Two jobs, one piece: hold a battery down in its bay, and carry a small device under the deck. Heights are above the battery's top.
- Bay: two steel walls, inner faces 248 apart, with M5 threads 17 up
- Battery: 22 kg; two straps share it, one 4 before the middle of its length and one 94 behind it, each pressing through two 1 mm rubber pads, 75 either side of the middle
- The straps must press on the battery before they are fixed, whatever its exact height
- Deck underside: 28 up; a window pane over each photocell, its underside 27 up over the battery and 25 up over the third strap
- Device: a photocell 20 high or a fuse holder 22 high, each on two M3 screws 42 apart across the bay, in the middle
- A third strap carries a photocell only
- 600 a year

The space above the battery is 28 mm, and the device takes up to 22 of it, so the strap must lie flat and low. It is a shallow U of 3 mm DC01, 40 wide, with its back on the pads and its ends bent up 25 mm against the walls. The device sits between the legs: a fuse holder ends 26 mm up and the legs end at 26, both 2 mm under the deck. A photocell ends 24 mm up, 1 mm under the pane over the third strap, so that strap is clamped no higher than this.

Each leg has an upright slot, 9 × 5.5, for its M5 screw. The strap is pressed on the battery first and clamped there, with 2 mm of travel either way. It is 247 wide over the legs: at the bay's full 248 it could jam on its way down, with nothing left for bends, welds and paint. The gap at each leg, about 0.5 mm, is then filled with a slotted shim, slipped in over the screw before it is tightened. Without shims the screws would draw the legs outward and bow the flat up by about 1 mm at the pads, and its press on the battery could be lost.

If the battery jumps with its own weight, 216 N, the strap near its middle takes 207 N of that, or 104 at each pad. On a lever of 48.5 mm that bends the flat at about 91 MPa, where an M3 thread narrows it; DC01 yields at 140 or more.

Two M3 threads in the back, 42 apart, serve either device. The piece is laser-cut, bent twice and tapped.

The part in build123d (millimetres):

```python
"""Strap. z = 0 is the underside of its back, which lies on the pads, 1 above the battery's top."""

import math
from collections import namedtuple
from build123d import *

COVER_T = 3
BAY_X = 124
STRAP_PLAY = 1  # between the bay's walls, so that the strap slides down freely; a shim at each leg then fills it
STRAP_W, STRAP_H, STRAP_SCREW, STRAP_SLOT = 40, 25, 16, 9  # pressed on the battery, then clamped in its slots
PHOTOCELL = (30, 20, 20, 42)
THREAD_PITCH = {3: 0.5, 4: 0.7, 5: 0.8, 6: 1, 8: 1.25, 10: 1.5, 14: 2}
CLEARANCE = {3: 3.4, 4: 4.5, 5: 5.5, 6: 6.6, 8: 9, 10: 11}
LEAD_IN = 0.5
DOWN = (0, 0, -1)
CUT = Mode.SUBTRACT


def polar(radius, angle):
    return Vector(radius * math.cos(math.radians(angle)), radius * math.sin(math.radians(angle)))


def circle_of(pcd, count, start=0, centre=(0, 0)):
    return [tuple(Vector(centre) + polar(pcd / 2, start + k * 360 / count))[:2] for k in range(count)]


def half_section(points):
    """The closed outline (radius, z) of a round piece."""
    with BuildSketch(Plane.XZ) as section:
        with BuildLine():
            Polyline(*points, close=True)
        make_face()
    return section.sketch


Holes = namedtuple("Holes", "kind d points depth way", defaults=[DOWN])


def through(kind, d, points, thickness):
    return Holes(kind, d, [(x, y, thickness) for x, y in points], thickness)


def drill_depth(holes):
    """A blind thread is drilled three pitches deeper."""
    return holes.depth + 3 * THREAD_PITCH[holes.d]


def hole_shapes(*sets):
    shapes = []
    for holes in sets:
        r, deep = holes.d / 2, holes.depth
        wall = [(r, 0), (r, -deep)]
        if holes.kind == "blind tap":
            core = r - THREAD_PITCH[holes.d] / 2
            wall += [(core, -deep), (core, -drill_depth(holes))]
        elif holes.kind == "sunk":
            head, r = 1.12 * holes.d, CLEARANCE[holes.d] / 2
            wall = [(head, 0), (r, r - head), (r, -deep)]
        elif holes.kind == "bore":
            wall = [(r + LEAD_IN, 0), (r, -LEAD_IN), (r, -deep)]
        with BuildPart(mode=Mode.PRIVATE) as shape:
            revolve(half_section([(0, 0), *wall, (0, wall[-1][1])]), Axis.Z)
        shapes += [Plane(point, z_dir=-Vector(holes.way)) * shape.part for point in holes.points]
    return shapes


def screws_of(unit, at=(0, 0), upright=False):
    """The two screws in the foot of a bought unit."""
    return circle_of(unit[3], 2, 90 * upright, at)


def channel_section(width, height, thickness):
    """A U bent from sheet with an inner radius of one thickness: its back on y = 0, its legs up."""
    with BuildSketch() as section:
        RectangleRounded(width, 2 * height, 2 * thickness, align=(Align.CENTER, Align.MIN))
        with Locations((0, thickness)):
            RectangleRounded(width - 2 * thickness, 2 * height, thickness, align=(Align.CENTER, Align.MIN), mode=CUT)
        Rectangle(width, height, align=(Align.CENTER, Align.MIN), mode=Mode.INTERSECT)
    return section.sketch


STRAP_HOLES = [through("tap", 3, screws_of(PHOTOCELL), COVER_T)]

with BuildPart() as strap:
    extrude(Plane.XZ * channel_section(2 * BAY_X - STRAP_PLAY, STRAP_H, COVER_T), STRAP_W / 2, both=True)
    with BuildSketch(Plane.YZ), Locations((0, STRAP_SCREW)):
        SlotOverall(STRAP_SLOT, CLEARANCE[5], rotation=90)
    extrude(amount=BAY_X, both=True, mode=CUT)
    add(hole_shapes(*STRAP_HOLES), mode=CUT)

result = strap.part
```
